Tools bolt onto this part, at the end of a 15 kg robot arm. Its front must be a face to ISO 9409-1-50-4-M6: 63 mm spigot, 31.5 mm recess, four M6 on a 50 mm circle and a 6 mm dowel hole on the same circle.

Behind it is the reducer's output, 48 mm across, whose end face lies 16 mm behind the tool face. It has six M4 threads on a 22 mm circle and a hole for a 4 mm pin 19 mm off the axis, in line with one of the threads. A rubber-lipped seal for a 63 mm shaft sits from 12 to 21 mm behind the tool face, and dust reaches it. The reducer's fixed case begins 28 mm behind that face. The collar that holds the seal is fixed too, and has a ledge of 60 mm bore 24 mm behind the face.

The drive peaks at 44 N m and turns at up to 600°/s. Setting zero needs a 4 mm gauge hole in the rim, 6 mm behind the tool face, in line with the pin. Seen from the front, both lie a quarter turn anticlockwise from the dowel hole. Make 800 a year.

The seal decides the material. Its lips run on this part in dust, so the surface must be hard, ground and free of rust. Stainless 420 can be all three. It is turned, induction hardened where the seal runs, and ground outside and in both pilots.

The seal reaches 5 mm behind the output's end face, so the flange needs a skirt. It goes back 7 mm over the output, giving 23 mm of length in all. That carries the track right through the seal and stops 1 mm short of the collar's ledge and 5 mm short of the fixed case. The skirt's 48 mm bore is also the pilot that centres the flange.

The six M4 screws go in from the front, through a 6 mm web at the bottom of the recess, so their heads lie below the tool face. Their circle is small: at the peak each must pull 44 / (6 × 0.011 × 0.15) = 4.4 kN, which calls for class 12.9. The pin only indexes.

The model, in build123d:

```python
"""Tool flange.

The solid stands on the skirt's free end at z = 0, with the tool face up at z = 23. Its holes are given in the wrist's frame,
whose x runs forward along the axis from the wrist centre; the tool face is at x = 116 there.
"""

import math
from functools import cache
from typing import NamedTuple
from build123d import *

SHOULDER = (180, 430)  # J2, ahead of J1 and above the mounting face
UPPER_ARM = 580
ELBOW_RISE = 160  # J4 above J3
FOREARM = 640
FLANGE = 116  # tool face from the wrist centre
CENTRE = (0, 0)
ARM_TOP = (0, UPPER_ARM)
DRAFT = 1.2
LEAD_IN = 0.5
PLAY = 0.04  # off the diameter of a pilot
DOWEL_FLOAT = 1  # each way along its slot, for the second dowel of a pair
DIAMOND_LAND, DIAMOND_FLANK = 0.2, 30  # of a diamond pin: the width of its two lands in diameters, and the lean of its flats
DIAMOND_GRIP = 0.02  # its shank is p6, so that it can't turn in a reamed hole
PITCH = {3: 0.5, 4: 0.7, 5: 0.8, 6: 1, 8: 1.25, 10: 1.5, 12: 1.75, 16: 2}
TAP_DRILL = {3: 2.5, 4: 3.3, 5: 4.2, 6: 5, 8: 6.8, 10: 8.5, 12: 10.2, 16: 14}
CLEARANCE = {3: 3.4, 4: 4.5, 5: 5.5, 6: 6.6, 8: 9, 10: 11, 12: 13.5, 16: 18}
COUNTERBORE = {3: 6.5, 4: 8, 5: 10, 6: 11, 8: 15, 10: 18, 12: 20, 16: 32}
CAP_HEAD = {3: (5.5, 2.5), 4: (7, 3), 5: (8.5, 4), 6: (10, 5), 8: (13, 6), 10: (16, 8), 12: (18, 10), 16: (24, 14)}  # ISO 4762: head, key
BUTTON_HEAD = {4: (7.6, 2.5), 6: (10.5, 4), 8: (14, 5)}  # ISO 7380


def sense(way):
    return -1 if way[0] == "-" else 1


def spot(way, level, at=CENTRE):
    u, v = at
    return Vector({"X": (level, u, v), "Y": (u, level, v), "Z": (u, v, level)}[way[-1]])


def toward(way):
    return spot(way, sense(way))


def plane(way, level):
    """The sketch plane at that level."""
    flat = {"X": Plane.YZ, "Y": Plane.XZ, "Z": Plane.XY}[way[-1]]
    return Plane(spot(way, level), flat.x_dir, flat.z_dir)


def stand(way, level, at=CENTRE, turn=0):
    """The place of a piece whose own z looks that way."""
    return Plane(spot(way, level, at), plane(way, 0).x_dir, toward(way)).location * Rot(0, 0, turn)


def point(frame, x=0, y=0, z=0):
    return [round(c, 4) for c in (frame * Pos(x, y, z)).position]


def polar(radius, angle, at=CENTRE):
    return at[0] + radius * math.cos(math.radians(angle)), at[1] + radius * math.sin(math.radians(angle))


def ring(pcd, count, at=CENTRE, steps=0.5):
    return [polar(pcd / 2, 360 * (k + steps) / count, at) for k in range(count)]


def disc(d, at=CENTRE):
    return [(*at, d / 2)]


def oblong(u0, u1, v0, v1, r):
    return [(u0 + r, v0 + r, r), (u1 - r, v0 + r, r), (u1 - r, v1 - r, r), (u0 + r, v1 - r, r)]


def grown(circles, by):
    return [(u, v, r + by) for u, v, r in circles]


def outline(circles, way="Z", level=0):
    """The face inside an outline."""
    if len(circles) == 1:
        u, v, r = circles[0]
        return plane(way, level) * Face(Wire.make_circle(r, Plane((u, v, 0))))
    normals = []
    for (u0, v0, r0), (u1, v1, r1) in zip(circles, circles[1:] + circles[:1]):
        normals.append(math.degrees(math.atan2(v1 - v0, u1 - u0) - math.acos((r0 - r1) / math.hypot(u1 - u0, v1 - v0))))
    edges = []
    for k, (u, v, r) in enumerate(circles):
        arrive, leave, after = normals[k - 1], normals[k], circles[(k + 1) % len(circles)]
        sweep = (leave - arrive) % 360 - (360 if r < 0 else 0)
        if r:
            edges.append(Edge.make_three_point_arc(*(polar(r, arrive + sweep * f, (u, v)) for f in (0, 0.5, 1))))
        edges.append(Edge.make_line(polar(r, leave, (u, v)), polar(after[2], leave, after)))
    return plane(way, level) * Face(Wire(edges))


def rim(shape, way, level):
    """The edges that lie at that level."""
    return [e for e in shape.edges() if all(abs((e @ t).dot(spot(way, 1)) - level) < 1e-4 for t in (0, 0.3, 0.7))]


def pad(circles, way, start, end, parting=None, rounds=(0, 0), draft=DRAFT):
    """An outline drawn from start to end, with draft away from the parting if there is one, and rounded rims."""
    if parting is None:
        body = Solid.extrude(outline(circles, way, start), spot(way, end - start))
    else:
        widest = sorted((start, end, parting))[1]
        sections = [outline(grown(circles, -abs(level - widest) * math.tan(math.radians(draft))), way, level) for level in sorted({start, widest, end})]
        body = Solid.make_loft([s.outer_wire() for s in sections], ruled=True)
    for level, radius in zip((start, end), rounds):
        if radius:
            body = body.fillet(radius, rim(body, way, level))
    return body


def half_section(profile):
    """A face in XZ through (radius, z) or (radius, z, corner radius)."""
    face = Face(Wire.make_polygon([p[:2] for p in profile]))
    for r, z, corner in (p for p in profile if len(p) == 3):
        face = face.fillet_2d(corner, [face.vertices().sort_by_distance((r, z, 0))[0]])
    return Plane.XZ * face


def turned(profile, way="Z", at=CENTRE):
    return stand(way[-1], 0, at) * Solid.revolve(half_section(profile), 360, Axis.Z)


def rod(d, way, start, end, at=CENTRE):
    return pad(disc(d, at), way, start, end)


class Keyway(NamedTuple):
    """The round-ended pocket of a parallel key, from the shaft's surface to its floor."""

    name: str
    way: str
    top: float
    floor: float
    ends: list
    width: float

    @property
    def middle(self):
        return stand(self.way, self.floor, [sum(pair) / 2 for pair in zip(*self.ends)])

    def solids(self):
        return [pad([(*at, self.width / 2) for at in self.ends], self.way, self.floor, self.floor + sense(self.way) * self.width)]


class Slot(Keyway):
    """A round-ended slot that holds a dowel sideways only."""

    def solids(self):
        return [pad([(*at, self.width / 2) for at in self.ends], self.way, self.floor, self.top)]


class Holes(NamedTuple):
    """kind: drill (through), blind, flat (counterbore or spot face), ream or tap."""

    name: str
    way: str
    top: float
    depth: float
    d: float
    points: list
    kind: str = "drill"
    fine: float = 0

    @property
    def pitch(self):
        return self.fine or PITCH[self.d]

    @property
    def drilled(self):
        """Diameter and full depth of the drilling."""
        if self.kind == "tap":
            return self.d - self.fine if self.fine else TAP_DRILL[self.d], self.depth + 2 * self.pitch
        return (self.d - 0.2, self.depth + 1) if self.kind == "ream" else (self.d, self.depth)

    def solids(self, point_angle=140):
        d, depth = self.drilled
        tip = 0 if self.kind in ("drill", "flat") else d / 2 / math.tan(math.radians(point_angle / 2))
        wider = [(d / 2, -self.depth), (self.d / 2, -self.depth)] if d < self.d else []
        hole = turned([(0, -depth - tip), (d / 2, -depth), *wider, (self.d / 2, 0), (0, 0)])
        return [stand(self.way, self.top, p) * hole for p in self.points]

    def threads(self, place=Location()):
        """The threads, as seen from a piece that stands at that place."""
        mouths = [place.inverse() * stand(self.way, self.top, p) for p in self.points]
        return [{"male": False, "d": self.d, "pitch": self.pitch, "from": point(m), "to": point(m, 0, 0, -self.depth)} for m in mouths]


def machine(*features, place=Location()):
    """Cuts features from the part being built, which stands at that place among them."""
    for feature in features:
        add([place.inverse() * solid for solid in feature.solids()], mode=Mode.SUBTRACT)


class Screws(NamedTuple):
    """A pattern of screws whose heads look that way and bear at seat; their threads begin at face."""

    name: str
    way: str
    seat: float
    face: float
    points: list
    d: int
    length: int
    standard: str = "ISO4762"

    def tapped(self, depth=0):
        depth = depth or math.ceil(self.length - abs(self.seat - self.face) + 1.6 * PITCH[self.d])
        return Holes(self.name, self.way, self.face, depth, self.d, self.points, "tap")

    def clear(self, depth=0):
        return Holes(self.name, self.way, self.seat, depth or abs(self.seat - self.face), CLEARANCE[self.d], self.points)

    def sunk(self, depth, d=0):
        return Holes(self.name, self.way, self.seat + sense(self.way) * depth, depth, d or COUNTERBORE[self.d], self.points, "flat")

    def on(self, link):
        screw = (make_cap_screw if self.standard == "ISO4762" else make_button_screw)(self.d, self.length)
        return [link * stand(self.way, self.seat, p) * screw for p in self.points]

    @property
    def names(self):
        return copies(self.name, len(self.points))


class Dowels(NamedTuple):
    """Pins that stand out of a face which looks that way, by half their length unless proud says how far.
    pilot: the axis of a pilot that centres the joint; the pins then only index it, and are diamond pins with their flats toward that axis."""

    name: str
    way: str
    level: float
    points: list
    d: int
    length: int
    proud: float = 0
    pilot: tuple = ()

    @property
    def sunk(self):
        return self.length - (self.proud or self.length / 2)

    def holes(self):
        return Holes(self.name, self.way, self.level, self.sunk + 0.5, self.d, self.points, "ream")

    def mating(self):
        return self.holes()._replace(way=("+" if sense(self.way) < 0 else "-") + self.way[-1], depth=self.length - self.sunk + 0.5)

    def hole_and_slot(self, depth=0):
        """The mating piece takes the first of two pins in a hole, and the second in a slot that points at the first; depth: of a plate that both go through."""
        holes, (first, second) = self.mating(), self.points
        depth = depth or holes.depth
        angle = math.degrees(math.atan2(second[1] - first[1], second[0] - first[0]))
        ends = [polar(side * DOWEL_FLOAT, angle, second) for side in (-1, 1)]
        return [holes._replace(points=[first], depth=depth), Slot(self.name + " slot", holes.way, holes.top, holes.top - sense(holes.way) * depth, ends, self.d)]

    def on(self, link):
        level = self.level - sense(self.way) * self.sunk
        if not self.pilot:
            return [link * stand(self.way, level, p) * make_dowel(self.d, self.length) for p in self.points]
        feet = [Plane(spot(self.way, level, p), spot(self.way, 0, p) - spot(self.way, 0, self.pilot), toward(self.way)) for p in self.points]
        return [link * foot.location * make_diamond_pin(self.d, self.length, self.sunk) for foot in feet]

    @property
    def names(self):
        return copies(self.name, len(self.points))


def stepped(start, outside, inside, edge=LEAD_IN):
    """The half section of a turned piece from its steps (diameter, end), with the outer corners chamfered."""
    chains = []
    for steps in (outside, inside):
        levels = [start] + [end for _, end in steps]
        chains.append([(d / 2, z) for k, (d, _) in enumerate(steps) for z in levels[k : k + 2]])
    corners, profile = chains[0] + chains[1][::-1], []
    for k, here in enumerate(corners):
        a, b = ((Vector(p) - Vector(here)).normalized() for p in (corners[k - 1], corners[(k + 1) % len(corners)]))
        broken = b.cross(a).Z > 0 and here[0] > 0
        profile += [(here[0] + edge * way.X, here[1] + edge * way.Y) for way in (a, b)] if broken else [here]
    return profile


def copies(piece, count):
    return [f"{piece}-{k + 1}" for k in range(count)]


class Reducer(NamedTuple):
    od: float
    body: float
    flange: float
    depth: float  # of the case behind the flange
    top: float  # of the case
    out_d: float
    out_z: float
    floor: float  # where the output begins
    shaft: float
    mesh: float  # where the input gear ends, or the wave generator begins

    @property
    def cycloidal(self):
        return self.floor == -self.depth

    @property
    def race(self):
        """The section of the main bearings."""
        return round(0.4 * (self.body - self.out_d))

    @property
    def bearings(self):
        return [self.top - 2 - self.race] + [2 - self.depth] * self.cycloidal


J6_UNIT = Reducer(79, 60, 8, 20, 22, 48, 34, 8, 16, -10)
DRUM_D = 280
NOSE_X = 240
FORE_ROOT = NOSE_X + 1 - FOREARM
WRIST_D = 112
J6_SEAT = 66
COLLAR_D = 87
J6_OUT = J6_SEAT + J6_UNIT.out_z
FLANGE_SKIRT = 7
FLANGE_BOLTS = Screws("Flange screw", "+X", J6_OUT + 6, J6_OUT, ring(22, 6), 4, 12)
J6_DOWEL = Dowels("J6 dowel", "-X", J6_OUT, [(0, 19)], 4, 8, pilot=CENTRE)
TOOL_PCD, TOOL_RECESS, TOOL_SPIGOT, DOWEL_AT = 50, 31.5, 63, (25, 0)  # ISO 9409-1-50-4-M6
ADAPTER_T = 11
TOOL_DOWEL = Dowels("Tool dowel", "+X", 0, [DOWEL_AT], 6, 12)
ADAPTER_BOLTS = Screws("Adapter screw", "+X", ADAPTER_T - 6, 0, ring(TOOL_PCD, 4), 6, 12)
ZERO_BORE, ZERO_PITCH, J2_ZERO_LEAN, J3_ZERO_LEAN = Holes("Zero hole", "+Z", 0, 5, 4, [CENTRE], "blind"), 32, 35, 17
J1_ZERO, J2_ZERO, J3_ZERO, J4_ZERO, J5_ZERO, J6_ZERO = 181, -96, -108, 215, -52, 78  # the first hole's place along the axis
ZERO_PLATE_AT = (FORE_ROOT + 9, 0)
ZERO_PLATE_Y = -62
ZERO_PLATE_PLACE, ZERO_OFFSET = stand("-Y", ZERO_PLATE_Y, ZERO_PLATE_AT), J4_ZERO + ZERO_PITCH - FOREARM - ZERO_PLATE_AT[0]


class ZeroHole(NamedTuple):
    mouth: Location

    def solids(self):
        return [self.mouth * solid for solid in ZERO_BORE.solids(point_angle=118)]


def zero_hole(way, level, at, about=Location()):
    return ZeroHole(about * stand(way, level, at))


class ZeroSeat(NamedTuple):
    """The seat of a zero plate on the rim of a hub of the upper arm."""

    hub: tuple
    radius: float
    lean: float
    hole_y: float

    @property
    def y(self):
        return self.hole_y + ZERO_OFFSET

    @property
    def about(self):
        return Pos(spot("Y", 0, self.hub)) * Rot(0, self.lean, 0)

    @property
    def carry(self):
        """Brings the forearm's plate and screws here."""
        return self.about * stand("+X", self.radius, (self.y, 0), 180) * ZERO_PLATE_PLACE.inverse()

    def outline(self, inner, outer, half, r):
        return [(*polar(v, 90 - self.lean, polar(self.radius + u, -self.lean, self.hub)), r) for u, v, _ in oblong(inner, outer, -half, half, r)]


ARM_ZERO_SEATS = [ZeroSeat(CENTRE, 106, J2_ZERO_LEAN, J2_ZERO), ZeroSeat(ARM_TOP, 84, J3_ZERO_LEAN, J3_ZERO)]
ZERO_HOLES = {
    "Base": [zero_hole("-Y", -DRUM_D / 2, (0, J1_ZERO))],
    "Turret": [zero_hole("-Y", -DRUM_D / 2, (0, J1_ZERO + ZERO_PITCH)), zero_hole("+X", 104, (J2_ZERO + ZERO_PITCH, 0), Pos(spot("Y", 0, SHOULDER)) * Rot(0, J2_ZERO_LEAN, 0))],
    "Upper arm": [zero_hole("+X", seat.radius, (seat.hole_y, 0), seat.about) for seat in ARM_ZERO_SEATS],
    "Elbow housing": [zero_hole("+X", 88.5, (J3_ZERO + ZERO_PITCH, 0), Rot(0, J3_ZERO_LEAN, 0)), zero_hole("-Y", -68.5, (J4_ZERO, ELBOW_RISE))],
    "Forearm": [zero_hole("-Y", ZERO_PLATE_Y, (J4_ZERO + ZERO_PITCH - FOREARM, 0)), zero_hole("+Z", 60.5, (0, J5_ZERO))],
    "Wrist body": [zero_hole("+Z", WRIST_D / 2, (0, J5_ZERO + ZERO_PITCH))],
    "Wrist collar": [zero_hole("+Z", COLLAR_D / 2, (J6_ZERO, 0))],
    "Tool flange": [zero_hole("+Z", TOOL_SPIGOT / 2, (J6_ZERO + ZERO_PITCH, 0))],
}


class Round(NamedTuple):
    """A turned piece: its place on its link, its half section, and the holes through it."""

    place: Location
    profile: list
    holes: list = []


def turned_piece(piece, *cross_holes):
    with BuildPart() as part:
        revolve(half_section(piece.profile), Axis.Z)
        machine(*piece.holes, *cross_holes, place=piece.place)
    return part.part


FLANGE_L = FLANGE - J6_OUT + FLANGE_SKIRT
TOOL_FLANGE = Round(
    stand("+X", FLANGE - FLANGE_L),
    stepped(0, [(TOOL_SPIGOT - 0.02, FLANGE_L)], [(J6_UNIT.out_d, FLANGE_SKIRT), (12, FLANGE_SKIRT + 6), (TOOL_RECESS, FLANGE_L)]),
    [FLANGE_BOLTS.clear(), ADAPTER_BOLTS.tapped()._replace(top=FLANGE), TOOL_DOWEL.holes()._replace(top=FLANGE), J6_DOWEL.holes()],
)


def hexagon(across, start, end):
    with BuildPart() as prism:
        with BuildSketch(Plane.XY.offset(start)):
            RegularPolygon(across / 2, 6, major_radius=False)
        extrude(amount=end - start)
    return prism.part


def shank(d, length):
    return [(0, -length), (d / 2 - 0.4, -length), (d / 2, 0.4 - length), (d / 2, 0)]


@cache
def make_cap_screw(d, length):
    head, key = CAP_HEAD[d]
    with BuildPart() as screw:
        revolve(half_section([*shank(d, length), (head / 2, 0), (head / 2, 0.9 * d), (head / 2 - 0.1 * d, d), (0, d)]), Axis.Z)
        add(hexagon(key, 0.45 * d, d), mode=Mode.SUBTRACT)
    return screw.part


@cache
def make_button_screw(d, length):
    (head, key), high = BUTTON_HEAD[d], 0.55 * d
    with BuildPart() as screw:
        revolve(half_section([*shank(d, length), (head / 2, 0), (head / 2, 0.25 * high, 0.2 * high), (0.22 * head, high), (0, high)]), Axis.Z)
        add(hexagon(key, 0.4 * high, high), mode=Mode.SUBTRACT)
    return screw.part


@cache
def make_dowel(d, length):
    with BuildPart() as pin:
        revolve(half_section(stepped(0, [(d, length)], [(0, length)], d / 10)), Axis.Z)
    return pin.part


@cache
def make_diamond_pin(d, length, shank_l):
    """A locating pin with a round shank, whose head bears only on two lands, on its y axis."""
    land = DIAMOND_LAND * d / 2
    waist = land + d / 2 * math.tan(math.radians(DIAMOND_FLANK))
    corners = [(waist, 0, 0), (land, d / 2, 0), (-land, d / 2, 0), (-waist, 0, 0), (-land, -d / 2, 0), (land, -d / 2, 0)]
    head = pad(corners, "Z", shank_l, length) & rod(d - PLAY, "Z", shank_l, length)
    with BuildPart() as pin:
        add(make_dowel(d + DIAMOND_GRIP, length))
        add(rod(d + 1, "Z", shank_l, length) - head, mode=Mode.SUBTRACT)
    return pin.part


result = turned_piece(TOOL_FLANGE, *ZERO_HOLES['Tool flange'])
```
